In a robot joint, a ball bearing (25 × 37 × 7) sits in an aluminium plate and must locate the motor shaft both ways. Warm aluminium can let go of the outer ring, so something has to shut it in.

- Datum: the plate's face, flush with the bearing's open side.
- Thrust on the outer ring: up to 160 N, toward the open side.
- Live motor windings begin 3 mm from that face.
- Free diameter: 75 mm. The shaft is 28 mm across here and turns at about 3,000 rpm; the bearing's inner ring is 28.8 mm across.
- Screws can only be driven from the plate's far side: three M2.5 × 8 on a 48 mm circle, with 6 mm of plate under their heads.
- Three joints per robot, 150 pieces a year.

Only 3 mm separates the plate from live windings, so the retainer is a flat ring of 2 mm steel and leaves 1 mm. Nuts or screw heads would not fit on this side. The ring itself is tapped M2.5 instead, and the 8 mm screws end flush with it after 6 mm of plate.

Its bore is 35 mm. That laps the bearing's outer ring by 1 mm all round and stays 3 mm clear of the turning inner ring. Outside it measures 56 mm, with 4 mm of rim beyond the screw circle.

The thrust puts 160 / 3 = 53 N on each thread, which has about four turns in the steel. The ring is laser-cut, tapped in a jig, tumbled to free it of burrs that could get into the motor, and zinc plated.

The model, in build123d:

```python
"""Large bearing retainer. Shuts the front bearing's outer ring into the adapter plate, against the wave generator's thrust.

The plate's face is at z = 2; the ring's face at z = 0 looks toward the motor windings.
"""

import math
from typing import NamedTuple
from build123d import *

class Size(NamedTuple):
    """One size of joint module. z runs along its axis toward the output, x along its branch."""
    name: str
    r: float  # barrel
    front: float
    band: float
    cap_end: float
    slant: tuple  # the cap's seat: z on the axis, and angle
    branch: tuple  # radius, length
    socket_d: float
    screw: float  # thread of the three rings of screws
    lengths: tuple  # of the gear, output and radial screws
    bore: tuple  # cast diameters in the barrel and in its screw ring, and the ring's width
    window: tuple  # cable window into the branch: diameter, z
    gear_d: float  # strain wave set: outside
    gear_screws: tuple  # circle and count of its fixed and of its output screws
    gear_z: tuple  # shoulder, motor flange, adapter, flexspline flange, output bearing, circular spline
    spline: tuple  # diameters: circular spline, flexspline, roller circle
    motor: tuple  # diameters: casing, stator, air gap, rotor bore
    motor_z: tuple  # casing's back, its floor, stack from, stack to
    bearing: tuple  # number, bore, outside, width, inner ring
    retainer: float  # screw circle of the front bearing's retainer
    seal: tuple  # outside, width
    nose_seal: tuple  # between the shaft's nose and the output flange: bore, outside, width
    tube: tuple  # centre tube: outside, bore; shaft bore
    tube_bearing: tuple  # number, bore, outside, width, inner ring
    brake: tuple  # outside, length, screw circle, screw length
    rings: tuple  # encoder rings: motor, output
    board: tuple  # outside, spacer circle, spacers' length
    cap_screws: tuple  # circle, thread, and the diameters of the hollow dowel and of the pillar round each
    circlip: tuple  # DIN 471, ahead of the wave generator: groove's diameter and width, thickness, across its lugs
    core: float  # diameter of the two 48 V cores that feed it
    lead: float  # diameter of its motor lead
    ratio: int
    rating: tuple  # N m that motor and gear bear without a break, peak N m, degrees a second

    @property
    def seam(self):
        return self.front + self.band

    @property
    def head(self):
        """How far the windings stand out from the stack."""
        return self.screw

    @property
    def board_z(self):
        return self.motor_z[0] - self.board[2]

    @property
    def heads(self):
        """How far from the axis the motor's and the output's ring are read."""
        return self.rings[0] / 2 - 2, self.rings[1] / 2 - 2.5

    @property
    def bearing_z(self):
        """Where the rear and the front shaft bearing start."""
        return self.motor_z[0] + 2 * WAVE_SPRING[1], self.gear_z[1] - 6

    @property
    def shaft_z(self):
        """Rear end, start and end of the wave generator."""
        return self.motor_z[0] - self.brake[1] - 6, self.gear_z[4] - 5, self.gear_z[5] - 1

    @property
    def circlip_z(self):
        """Where its groove starts."""
        return self.shaft_z[2] - 2.3 * self.circlip[1]

    @property
    def flange_z(self):
        """The output flange's back, clear of the gear screws' heads."""
        return self.gear_z[4] + self.screw + 1.5

    @property
    def tip(self):
        """The shaft's front end, inside the nose seal."""
        return self.gear_z[5] + self.nose_seal[2]

    @property
    def tube_z(self):
        """Rear end, the two steps, front end."""
        return self.board_z - BOARD_T - 8, self.shaft_z[0] + self.tube_bearing[3] + 1, self.tip + 0.5, self.seam + SPIGOT


LARGE = Size("Large", r=58, front=63, band=8.5, cap_end=-83, slant=(-46, 14.5), branch=(57, 69), socket_d=98, screw=4, lengths=(45, 25, 14),
             bore=(106, 92, 18), window=(44, -14), gear_d=110, gear_screws=((102, 12), (77, 16)), gear_z=(26, 31, 35, 38, 62, 72), spline=(85, 63, 90),
             motor=(88, 76, 46, 30), motor_z=(-24, -14, -8, 18), bearing=(6805, 25, 37, 7, 28.8), retainer=48, seal=(32, 4), nose_seal=(22, 28, 4), tube=(16, 13, 19),
             tube_bearing=(6702, 15, 21, 4, 17), brake=(56, 20, 54, 25), rings=(40, 34), board=(90, 78, 30), cap_screws=(103, 3, 7, 10), circlip=(22.9, 1.3, 1.2, 31.7),
             core=3.4, lead=5, ratio=121, rating=(140, 200, 150))
SPIGOT = 11
WAVE_SPRING = (0.3, 1.5, 2.5)  # behind the rear shaft bearing: strip, fitted height, width
RETAINER_T, RETAINER_LAP, RETAINER_RIM = 2, 1, 4  # the ring behind the front shaft bearing: thickness, lap over the outer ring, rim round its screws
BOARD_T = 1.6
PITCH = {2: 0.4, 2.5: 0.45, 3: 0.5, 4: 0.7, 5: 0.8, 6: 1, 8: 1.25, 10: 1.5, 12: 1.75}
CORE = {2: 1.6, 2.5: 2.05, 3: 2.5, 4: 3.3, 5: 4.2, 6: 5, 8: 6.8, 10: 8.5, 12: 10.2}
DOWN = (0, 0, -1)


class Bore(NamedTuple):
    """A drilled hole, with its thread, countersink or counterbore."""
    at: tuple
    along: tuple
    d: float
    depth: float
    tap: float = 0
    thread: float = 0
    sink: float = 0
    ream: bool = False
    counterbore: tuple = ()


def tapped(at, along, m, thread, through=False):
    return Bore(tuple(at), tuple(along), CORE[m], thread if through else thread + 3 * PITCH[m], m, thread)


def drill(bores):
    """Cuts the holes from the piece that is being built."""
    cutters = []
    for b in bores:
        r = b.d / 2
        if b.tap:
            mouth = [(b.tap / 2, -1), (b.tap / 2, b.thread)] + [(r, b.thread)] * (b.thread < b.depth)
        elif b.sink:
            mouth = [(b.sink / 2 + 1, -1), (r, b.sink / 2 - r)]
        elif b.counterbore:
            mouth = [(b.counterbore[0] / 2, -1), (b.counterbore[0] / 2, b.counterbore[1]), (r, b.counterbore[1])]
        else:
            mouth = [(r, -1)]
        wall = mouth + [(r, b.depth)] * (mouth[-1][1] < b.depth)
        section = Face(Wire.make_polygon([(u, 0, v) for u, v in [(0, -1), *wall, (0, b.depth)]]))
        cutters.append(Plane(b.at, z_dir=b.along).location * Solid.revolve(section, 360, Axis.Z))
    add(cutters, mode=Mode.SUBTRACT)


def polar(d, angles, z=0.0):
    return [(d / 2 * math.cos(math.radians(a)), d / 2 * math.sin(math.radians(a)), z) for a in angles]


def around(count, first=0.0):
    return [first + 360 * k / count for k in range(count)]


def retainer_screws(s, z):
    return polar(s.retainer, around(3), z)


def retainer_threads(s):
    return [tapped(p, DOWN, 2.5, RETAINER_T, True) for p in retainer_screws(s, RETAINER_T)]


s = LARGE

with BuildPart() as retainer:
    with BuildSketch():
        Circle(s.retainer / 2 + RETAINER_RIM)
        Circle(s.bearing[2] / 2 - RETAINER_LAP, mode=Mode.SUBTRACT)
    extrude(amount=RETAINER_T)
    drill(retainer_threads(s))

result = retainer.part
```
